A satellite receiver on a drone needs a clear view over the battery packs beside it. Two of these supports hold a cross bar, one under each end, and the 49 g receiver sits on the middle of the bar.

Measured from the top of the electronics tray, the packs reach 82 mm. The receiver's underside should be level with that. The bar is 2 mm thick and 12 mm wide at its ends; the tray is 2 mm thick too. Both have clearance holes for M3, and M3 x 8 screws are already on the parts list, stainless for the bar and blackened steel for the tray.

The receiver contains a compass, so nothing magnetic may stand this close to it. A lead is tied along one support. Quantity: 240 a year.

The height follows from the packs: 82 mm less the 2 mm bar leaves a post 80 mm long. I turn it from 6061 bar, which is not magnetic and so does not disturb the compass.

The load is a 49 g receiver on two posts, so strength does not set the diameter; the thread does. With 6 mm there is 1.5 mm of wall round an M3 thread, and the post stays well inside the bar's 12 mm.

Both ends are the same, so it cannot be fitted upside down. Each has an M3 thread 9 mm deep, with the tap drill going 1.5 mm further. An M3 x 8 screw through 2 mm of sheet enters 6 mm, so it tightens on its head and never on the bottom of the hole. At the bar it must be the stainless screw: blackened steel is magnetic, and the head sits right beside the receiver. The edges are broken by 0.3 mm.

The part in CadQuery (millimetres):

```python
"""Antenna post."""

import cadquery as cq

PITCH = {3: 0.5, 4: 0.7, 5: 0.8, 6: 1, 7: 0.75}
POST_D = 6
POST_THREAD = 9
MAST_L = 80


def tapped_hole(body, face, d, depth):
    """A blind metric thread, with its tap drill three pitches deeper."""
    return (
        body.faces(face)
        .workplane()
        .cboreHole(d - PITCH[d], d, depth, depth + 3 * PITCH[d])
    )


length = MAST_L

part = cq.Workplane("XY").circle(POST_D / 2).extrude(length)
part = part.edges("%CIRCLE").chamfer(0.3)
for end in ("<Z", ">Z"):
    part = tapped_hole(part, end, 3, POST_THREAD)

result = part
```
